This piece is the inner end of a folding rotor arm on a spraying drone: it hinges on the frame, butts against it when straight, and holds the arm's tube. From the butt face, where a ring of 37.6 to 44.4 mm meets it, the vertical 8 mm hinge pin lies 31 mm inboard and 18 mm to one side in a slot 27 mm high, which runs out through that side of the ring and is clear for 14 mm round the pin (9 mm at the bush flanges, where its inner corners are rounded), with two flanged bushes (10 mm outside, 1 mm flanges); outboard, a carbon tube of 40 x 37 mm begins at 30 mm, where a sliding lock sleeve of 44 mm bore and 40.6 mm mouth pulls the piece inward, sealed by a 40 x 2 mm O-ring at 25.3 mm. Cables pass through a grommet made for a 20 mm hole in a 4 mm wall, the rotor lifts with 182 N at 558 mm, and 8,000 pieces a year must stand dust and spray.

A hollow body with an offset tongue suits die casting in A380; one slide forms the bore, and only the fits are machined.

The tongue is 24.8 mm high. With two bush flanges it fills 26.8 of the slot's 27 mm. Its eye is 17 mm across, so it turns freely in the slot.

A 43.6 mm collar meets the butt ring, and a shoulder of the same diameter at 30 mm takes the sleeve's pull. Between them the body narrows to 37 mm. The O-ring groove, 40.7 mm across, squeezes the cord by 17% against the sleeve.

The tube slides over a 36.8 mm spigot 55 mm long, which leaves 0.1 mm for adhesive. Two 4.1 mm holes take rivets that set the tube's angle and back up the bond. Bending is worst just beyond the shoulder: 182 × 0.528 = 96 N m over 2,330 mm³ gives 41 MPa. The cable hole sits 3 mm off centre, away from the tongue.

The model, in CadQuery:

```python
"""Arm root. x runs outboard along the arm, with the butt face at x = 68; y points to the hinge pin's side, z up."""

import math
import cadquery as cq

PIN_X = 37
PIN_Y = 18
HINGE_BUSH_D = 10
TONGUE_H, TONGUE_T, EYE_D = 24.8, 7.5, 17
SPLIT_X = 68  # butt face, where the arm root meets the frame
COLLAR_D, COLLAR_T, WAIST_D = 43.6, 5, 37
SEAL_X = 92
SEAL_GROOVE_D = 40.7
SEAL_GROOVE_W = 2.65
TUBE_X = 98
TUBE_D = 40
TUBE_GRIP = 55
ROOT_SPIGOT_D = 36.8  # leaves a bond line of 0.1
ARM_RIVETS, ARM_RIVET_HOLE = (130, 144), 4.1  # from below; they clock the tube and back its bond
LOOM_Y, LOOM_HOLE = -3, 20  # cable way through the arm root


def tan(degrees):
    return math.tan(math.radians(degrees))


EYE_BORE = HINGE_BUSH_D
ROOT_END = TUBE_X + TUBE_GRIP
ROOT_STOCK = 0.3  # on the faces of the casting that are cut
ISLAND_Y, ISLAND_Z = PIN_Y - EYE_D / 2 - 1, TONGUE_H / 2 + 0.7  # the butt face stays as cast round the tongue

collar, waist, spigot = COLLAR_D / 2, WAIST_D / 2, ROOT_SPIGOT_D / 2
groove = SEAL_GROOVE_D / 2
bore, bore_x = spigot - 3, SPLIT_X + 4

# Barrel, with its seal groove and drafted bore
barrel = (
    cq.Workplane("XY")
    .polyline([
        (SPLIT_X - 1, 0),
        (SPLIT_X - 1, collar),
        (SPLIT_X + COLLAR_T, collar),
        (SPLIT_X + COLLAR_T + 3, waist),
        (SEAL_X - 6, waist),
        (SEAL_X - 3, collar),
        (SEAL_X, collar),
        (SEAL_X, groove),
        (SEAL_X + SEAL_GROOVE_W, groove),
        (SEAL_X + SEAL_GROOVE_W, collar),
        (TUBE_X, collar),
        (TUBE_X, spigot),
        (ROOT_END - 1, spigot),
        (ROOT_END, spigot - 1),
        (ROOT_END, bore + (ROOT_END - bore_x) * tan(0.55)),
        (bore_x, bore),
        (bore_x, 0),
    ])
    .close()
    .revolve(360, (0, 0, 0), (1, 0, 0))
)
barrel = barrel.edges("%CIRCLE").filter(lambda e: abs(e.radius() - waist) < 0.01).fillet(2)

# Butt face, cut flat except for the drafted island round the tongue
island_x = SPLIT_X - 2 * ROOT_STOCK
island = (
    cq.Workplane("XZ", origin=(0, ISLAND_Y, 0))
    .polyline([
        (island_x, 0),
        (island_x + ISLAND_Z * tan(1), ISLAND_Z),
        (SPLIT_X + 1, ISLAND_Z),
        (SPLIT_X + 1, -ISLAND_Z),
        (island_x + ISLAND_Z * tan(1), -ISLAND_Z),
    ])
    .close()
    .extrude(-COLLAR_D)
)
butt = (
    cq.Workplane("YZ", origin=(SPLIT_X, 0, 0))
    .rect(2 * COLLAR_D, 2 * COLLAR_D)
    .extrude(-2)
    .cut(island)
)

# The cable hole
loom = cq.Solid.makeCone(
    LOOM_HOLE / 2, LOOM_HOLE / 2 + 7 * tan(3), 7,
    cq.Vector(SPLIT_X - 2, LOOM_Y, 0), cq.Vector(1, 0, 0),
)
barrel = barrel.cut(butt).cut(cq.Workplane(obj=loom))

# Tongue and hinge eye, drafted both ways from the middle
eye = cq.Solid.makeCone(
    EYE_D / 2, EYE_D / 2 - TONGUE_H / 2 * tan(1.5), TONGUE_H / 2,
    cq.Vector(PIN_X, PIN_Y, 0), cq.Vector(0, 0, 1),
)
tongue = (
    cq.Workplane("XY", origin=(PIN_X, PIN_Y - TONGUE_T, 0))
    .rect(SPLIT_X + 2 - PIN_X, TONGUE_T, centered=False)
    .extrude(TONGUE_H / 2, taper=1.5)
    .union(cq.Workplane(obj=eye))
    .faces(">Z")
    .workplane(origin=(PIN_X, PIN_Y, TONGUE_H / 2))
    .cskHole(EYE_BORE, EYE_BORE + 1, 90)
)
tongue = tongue.mirror("XY", union=True)

rivet_holes = (
    cq.Workplane("XY", origin=(0, 0, -TUBE_D / 2))
    .pushPoints([(x, 0) for x in ARM_RIVETS])
    .circle(ARM_RIVET_HOLE / 2)
    .extrude(8)
)

result = barrel.union(tongue).cut(rivet_holes)
```
